- Runs on an upright steel screw, Tr24 x 5, and carries one corner of a lifting carriage.
- The carriage is an aluminium plate 20 mm thick with a 38 mm bore on the screw's axis. Datum: the plate's underside. Nothing may stand above its top. Four 6.6 mm holes on a 54 mm circle round the bore are counterbored from above for M6 cap screws; the grease passage lies midway between two of them.
- Below the datum 57 mm are free, down to the screw's bearing housing.
- Worst load 3.8 kN, pressing down on this part. The screw turns at 200 rpm for about 4 seconds a stroke.
- Grease comes through a passage in the plate that opens at the underside, 24.5 mm from the screw's axis, and has to reach the thread.
- The nut must not turn in the plate, and must come off it for replacement.
- 800 a year, in dusty indoor air.

The nut is meant to wear instead of the screw, so it is phosphor bronze, turned in one piece. It is 40 mm long. Both mouths are countersunk 3 mm, past the thread's root, which leaves no feather edge and 34 mm of full thread. That is 6.8 turns with 2.5 mm of flank: 3,800 / (π × 21.5 × 2.5 × 6.8) = 3.3 MPa.

A flange 66 mm across and 10 thick sits under the plate, so the load presses the plate onto it and the screws carry no weight. Four M6 threads on a 54 mm circle hold it and keep it from turning. Above the flange an 18 mm pilot centres the nut in the bore and stays below the plate's top.

For grease, a 3.3 mm hole goes down from the flange's face at 24.5 mm and meets a cross hole drilled in from the rim to the thread. An M4 plug closes the outer end.

The model, in CadQuery:

```python
"""Lift nut, drawn upright from its lower end, which lies 22 mm below the plate's underside."""

import math
import cadquery as cq


def polar(radius, angle):
    return radius * math.cos(math.radians(angle)), radius * math.sin(math.radians(angle))


def circle_of(diameter, count, start=0):
    return [polar(diameter / 2, start + 360 * k / count) for k in range(count)]


LEAD_IN = 0.5  # chamfer of bores and spigots
GROUND_CLEARANCE = 25
BASE_T = 8
FLOOR_Z = GROUND_CLEARANCE + BASE_T
POST_H = 25
SLAB_T = 20
LIFT_BASE_Z = FLOOR_Z + POST_H
LIFT_TOP_Z = LIFT_BASE_Z + SLAB_T
SCREW_BEARING = (17, 40, 17.5)
HOUSING_SINK = 3.5
BEARING_Z = LIFT_TOP_Z - HOUSING_SINK
COLLAR_Z = BEARING_Z + SCREW_BEARING[2]
THREAD_START = 15
LEAD = 5
NUT_BORE = 19
NUT_ROOT = 24.5
THREAD_TIP = 1.8
THREAD_ANGLE = 30
NUT_D, NUT_L, NUT_FLANGE_D, NUT_FLANGE_T, NUT_PILOT_L, NUT_PCD = 38, 40, 66, 10, 18, 54
NUT_SCREWS = circle_of(NUT_PCD, 4, 45)
NUT_SINK = 3  # both mouths are countersunk past the thread's root, so that it ends in no feather edge
GREASE_X = 24.5
GREASE_WAY = 3.3
GREASE_PLUG_THREAD = 6
CARRIAGE_Z = 154


def thread_groove(floor_d, mouth_d, start, turns):
    """Turns of the trapezoidal groove, whose middle crosses +x at the height start."""
    flare = abs(mouth_d - floor_d) / 2 * math.tan(math.radians(THREAD_ANGLE / 2))
    groove = (
        cq.Workplane("XZ")
        .polyline([
            (floor_d / 2, -THREAD_TIP / 2),
            (mouth_d / 2, -THREAD_TIP / 2 - flare),
            (mouth_d / 2, THREAD_TIP / 2 + flare),
            (floor_d / 2, THREAD_TIP / 2),
        ])
        .close()
        .sweep(cq.Workplane(obj=cq.Wire.makeHelix(LEAD, LEAD, floor_d / 2)), isFrenet=True)
    )
    return [groove.translate((0, 0, start + k * LEAD)) for k in range(turns)]


NUT_BELOW = NUT_L - NUT_PILOT_L
NUT_PHASE = (COLLAR_Z + THREAD_START + LEAD / 2 - CARRIAGE_Z + NUT_BELOW) % LEAD

flange = (
    cq.Workplane("XY", origin=(0, 0, NUT_BELOW - NUT_FLANGE_T))
    .circle(NUT_FLANGE_D / 2)
    .extrude(NUT_FLANGE_T)
)

nut = (
    cq.Workplane("XY")
    .circle(NUT_D / 2 - 0.02)
    .extrude(NUT_L)
    .union(flange)
    .faces(">Z")
    .workplane(origin=(0, 0, 0))
    .hole(NUT_BORE)
)
nut = nut.faces("<Z or >Z").edges(cq.selectors.RadiusNthSelector(-1)).chamfer(LEAD_IN)
nut = nut.faces("<Z or >Z").edges(cq.selectors.RadiusNthSelector(0)).chamfer(NUT_SINK)

nut = (
    nut.copyWorkplane(cq.Workplane("XY", origin=(0, 0, NUT_BELOW)))
    .pushPoints(NUT_SCREWS)
    .hole(6)
    # the grease comes down from the carriage and goes in to the thread
    .pushPoints([(GREASE_X, 0)])
    .hole(GREASE_WAY, NUT_FLANGE_T / 2 + GREASE_WAY / 2 + LEAD_IN)
    .copyWorkplane(cq.Workplane("YZ", origin=(NUT_FLANGE_D / 2, 0, NUT_BELOW - NUT_FLANGE_T / 2)))
    .pushPoints([(0, 0)])
    .cboreHole(GREASE_WAY, 4, GREASE_PLUG_THREAD, NUT_FLANGE_D / 2)
)

for turn in thread_groove(NUT_ROOT, NUT_BORE - 0.5, NUT_PHASE - 2 * LEAD, NUT_L // LEAD + 2):
    nut = nut.cut(turn)

result = nut
```
